An unmanned aircraft needs a removable lid over its avionics bay, 60 a year, that keeps out rain and rotor wash and stands about 50 N of suction in cruise. The opening is 324 × 160 mm, in a deck that falls about 16 mm over the lid's length, and 6 to 7 mm from a centre ridge to each side of the lid: at just under 3° by the ridge, and more steeply toward the edges. Round it lies soft foam tape, 20 mm wide and 3 mm thick, with clearance holes of 9.5 mm at ten M4 anchor nuts; these sit under the deck in two rows, 90 mm either side of the ridge, at 78 mm pitch centred on the opening.

The lid has to follow a deck that slopes two ways, or the foam would be squeezed unevenly. I print it in PA12, which needs no mould for 60 curved pieces a year. It is a shell 2.5 mm thick, offset from the deck's own surface, and 366 × 200 mm with 10 mm corners, so it covers the whole width of the tape.

Soft foam can't stop a screw. Under each of the fourteen 4.5 mm holes I therefore add a 9 mm boss that reaches 1.8 mm below the shell, inside the tape's clearance hole. With the panel 2.2 mm above the deck the foam is squeezed by about a quarter; if someone tightens harder, the bosses land at 1.8 mm and stop it at 40%. The suction is only 3.6 N a screw on average.

The two rows alone would not hold the ends. Between them the lid spans 180 mm, and about 45 N of the suction bend it there. With the edges free to tilt, its middle rises by 5 × 45 × 180³ / (384 × 1,700 MPa × 477 mm⁴) = 4.2 mm, but the foam is squeezed by only 0.8 mm and can follow no further. Even rigidly clamped edges would leave a fifth of that, which uses up the whole squeeze. With the rows alone, both ends could gape by about 3 mm in cruise and let rain in. Each end therefore has two more screws, 30 mm either side of the ridge and 173 mm from the lid's middle, with the same holes and bosses.

That leaves about 60 mm from screw to screw across an end. Even if the 20 mm strip over the tape carries 5 N between two of them by itself, it rises by 5 × 5 × 60³ / (384 × 1,700 MPa × 26 mm⁴) = 0.3 mm, and the foam follows. The lid's middle can still rise by about 4 mm, but over the opening, where there is no seal. I ask the deck's designer for four more M4 anchor nuts with their screw holes at these places, and the tape's designer for four more 9.5 mm clearance holes.

The part in CadQuery (millimetres):

```python
"""Deck panel, or with the window its seal. Bosses under the screws limit the squeeze.
X runs aft from the aircraft's nose, Y to the right and Z up; the opening's centre is at X = 2565, Y = 0, with the deck's ridge at about Z = 70."""

from math import cos, pi, radians, sin, sqrt, tan
import cadquery as cq

SIDES = (-1, 1)
UPPER, LOWER = (1, -1)
CLEAR = {3: 3.4, 4: 4.5, 5: 5.5, 6: 6.6, 8: 9, 10: 11}
HULL = [
    (0, 12, -120, -113, -127, 2.0, 2.0, 0.15, 0.20),
    (37, 60, -121, -80, -163, 2.0, 2.0, 0.20, 0.30),
    (128, 118, -122, -8, -220, 2.0, 2.2, 0.20, 0.35),
    (280, 176, -120, 85, -271, 2.1, 2.6, 0.20, 0.35),
    (530, 226, -114, 198, -306, 2.2, 3.3, 0.20, 0.33),
    (790, 247, -106, 263, -314, 2.2, 4.0, 0.20, 0.30),
    (1050, 255, -98, 281, -310, 2.2, 4.5, 0.20, 0.28),
    (1260, 255, -92, 263, -304, 2.2, 4.8, 0.20, 0.27),
    (1470, 249, -85, 223, -297, 2.4, 5.0, 0.20, 0.25),
    (1640, 243, -80, 182, -292, 2.7, 5.0, 0.20, 0.23),
    (1790, 236, -75, 147, -287, 3.1, 5.0, 0.20, 0.20),
    (2100, 218, -66, 100, -278, 4.3, 5.0, 0.20, 0.14),
    (2370, 195, -56, 79, -263, 5.5, 5.0, 0.17, 0.05),
    (2600, 163, -43, 69, -235, 6.0, 5.2, 0.05, -0.10),
    (2850, 112, -30, 57, -210, 5.2, 4.6, 0.04, 0.0),
]
FLARES = {UPPER: (2590, 0.25, 2, 44), LOWER: (2530, 0.62, 34, 126)}
HULL_DRAFT = 2.6
HULL_END = HULL[-1][0]
DECK_Z = 42
DECK_X = 2565
DECK_SIZE = (366, 200)
DECK_RIM = 20
DECK_T = 2.5
DECK_GAP = 2.2
DECK_BOSS = (9, 1.8)
DECK_PITCH = 78
DECK_END_Y = 30
DECK_SCREWS = [(DECK_X + a * DECK_PITCH, b * (DECK_SIZE[1] - DECK_RIM) / 2) for a in range(-2, 3) for b in SIDES]
DECK_SCREWS += [(DECK_X + a * (DECK_SIZE[0] - DECK_RIM) / 2, b * DECK_END_Y) for a in SIDES for b in SIDES]  # these keep the ends down on the foam


def blend(rows, knots, at):
    """The row at a place between the given ones, on a smooth curve through them."""
    k = min(max(sum(knot <= at for knot in knots) - 1, 0), len(rows) - 2)

    def slopes(i):
        a, b = max(i - 1, 0), min(i, len(rows) - 2)
        before, after = knots[a + 1] - knots[a], knots[b + 1] - knots[b]
        return [((q - p) * after / before + (s - r) * before / after) / (before + after) for p, q, r, s in zip(rows[a], rows[a + 1], rows[b], rows[b + 1])]

    step = knots[k + 1] - knots[k]
    t = (at - knots[k]) / step
    return [(1 + 2 * t) * (1 - t) ** 2 * a + t * (1 - t) ** 2 * step * p + t * t * (3 - 2 * t) * b + t * t * (t - 1) * step * q
            for a, b, p, q in zip(rows[k], rows[k + 1], slopes(k), slopes(k + 1))]


def root_of(function, low, high):
    """Where a function that changes sign between low and high is zero."""
    rising = function(low) < 0
    for _ in range(30):
        middle = (low + high) / 2
        low, high = (middle, high) if (function(middle) < 0) == rising else (low, middle)
    return low


def mitre(a, b):
    return (a + b) * (1 / (1 + a.dot(b)))


def hull_row(x):
    return blend(HULL, [sqrt(row[0] + 3) for row in HULL], sqrt(max(x, -2) + 3))


def hull_surface(x, level, t):
    """The outer face at X: t runs from 0 on the chine to 1 on the centre line."""
    _, half, chine, top, keel, full_up, full_down, lean_up, lean_down = hull_row(x)
    high, full, lean = (top - chine, full_up, lean_up) if level == UPPER else (chine - keel, full_down, lean_down)
    c, s = cos(t * pi / 2), sin(t * pi / 2)
    r = (abs(c) ** full + abs(s) ** full) ** (-1 / full)
    crown = tan(radians(HULL_DRAFT)) * half * min(max(full - 3, 0), 1)
    point, gain, foot, crest = FLARES[level]
    run = max(x - point, 0) / (HULL_END - point)
    rise = min(max((high * r * s - foot * run) / ((crest - foot) * (0.4 + 0.6 * run)), 0), 1)
    flare = 1 + gain * run ** 1.8 * rise * rise * (3 - 2 * rise)
    return cq.Vector(x, (half - lean * high * r * s) * r * c * flare, chine + level * r * s * (high - crown * flare * r * c))


def hull_normal(x, level, t):
    along = hull_surface(x + 0.05, level, t) - hull_surface(x - 0.05, level, t)
    around = hull_surface(x, level, t + 1e-4) - hull_surface(x, level, t - 1e-4)
    return around.cross(along).normalized() * level


def hull_point(x, level, t, depth=0.0):
    """The point in the plane X that lies a depth under the outer face."""
    source = x
    for _ in range(3 if depth else 1):
        way = hull_normal(source, level, t)
        if t in (0, 1):
            way = mitre(way, cq.Vector(way.x, -way.y, way.z) if t else hull_normal(source, -level, 0))
        point = hull_surface(source, level, t) - way * depth
        source = x + way.x * depth
    return cq.Vector(x, 0 if t == 1 else point.y, point.z)


def hull_quarter(x, level, depth):
    count = 42
    return [hull_point(x, level, k / count, depth) for k in range(count + 1)]


def flipped(points):
    return [cq.Vector(p.x, -p.y, p.z) for p in points]


def stations(x0, x1):
    """Sections crowd toward the nose, and at both ends."""
    a, b = sqrt(x0 + 3), sqrt(x1 + 3)
    count = max(round((b - a) / 1.2), 12)
    return [round((a + (b - a) * k / count) ** 2 - 3, 6) for k in (0, 0.1, 0.4, *range(1, count), count - 0.4, count - 0.1, count)]


def hull_cap(x0, x1, level, depth=0.0):
    """The hull above or below its chine as a solid, both sides in one."""
    wires = []
    for x in stations(x0, x1):
        quarter = hull_quarter(x, level, depth)
        points = quarter + flipped(quarter[-2::-1])
        curve = cq.Edge.makeSpline(points, parameters=list(range(len(points))))
        wires.append(cq.Wire.assembleEdges([curve, cq.Edge.makeLine(points[-1], points[0])]))
    return cq.Workplane(obj=cq.Solid.makeLoft(wires))


def along_z(place, d, z0, z1):
    return cq.Workplane(place).workplane(offset=z0).circle(d / 2).extrude(z1 - z0)


def on_hull(x, level, y):
    """The plane that touches the hull at X and Y, with its normal pointing out."""
    t = root_of(lambda t: hull_surface(x, level, t).y - abs(y), 0, 1)
    point, normal = hull_surface(x, level, t), hull_normal(x, level, t)
    if y < 0:
        point, normal = flipped([point, normal])
    return cq.Plane(point, cq.Vector(1, 0, 0) - normal * normal.x, normal)


DECK_PLACES = [on_hull(x, UPPER, y) for x, y in DECK_SCREWS]


def rounded(length, width, radius, height):
    return cq.Workplane("XY", origin=(DECK_X, 0, DECK_Z)).rect(length, width).extrude(height).edges("|Z").fillet(radius)


above = DECK_GAP
thick = DECK_T
window = False

x0, x1 = DECK_X - DECK_SIZE[0] / 2, DECK_X + DECK_SIZE[0] / 2
layer = (
    rounded(*DECK_SIZE, 10, 60)
    .intersect(hull_cap(x0 - 10, x1 + 10, UPPER, -above - thick))
    .cut(hull_cap(x0 - 10, x1 + 10, UPPER, -above))
)
if window:
    layer = layer.cut(rounded(DECK_SIZE[0] - 2 * DECK_RIM, DECK_SIZE[1] - 2 * DECK_RIM, 12, 200))
    for place in DECK_PLACES:
        layer = layer.cut(along_z(place, DECK_BOSS[0] + 0.5, -2, thick + 2))
else:
    for place in DECK_PLACES:
        layer = layer.union(along_z(place, DECK_BOSS[0], above - DECK_BOSS[1], above + 1))
    for place in DECK_PLACES:
        layer = layer.cut(along_z(place, CLEAR[4], -3.5, 5.5))

result = layer
```
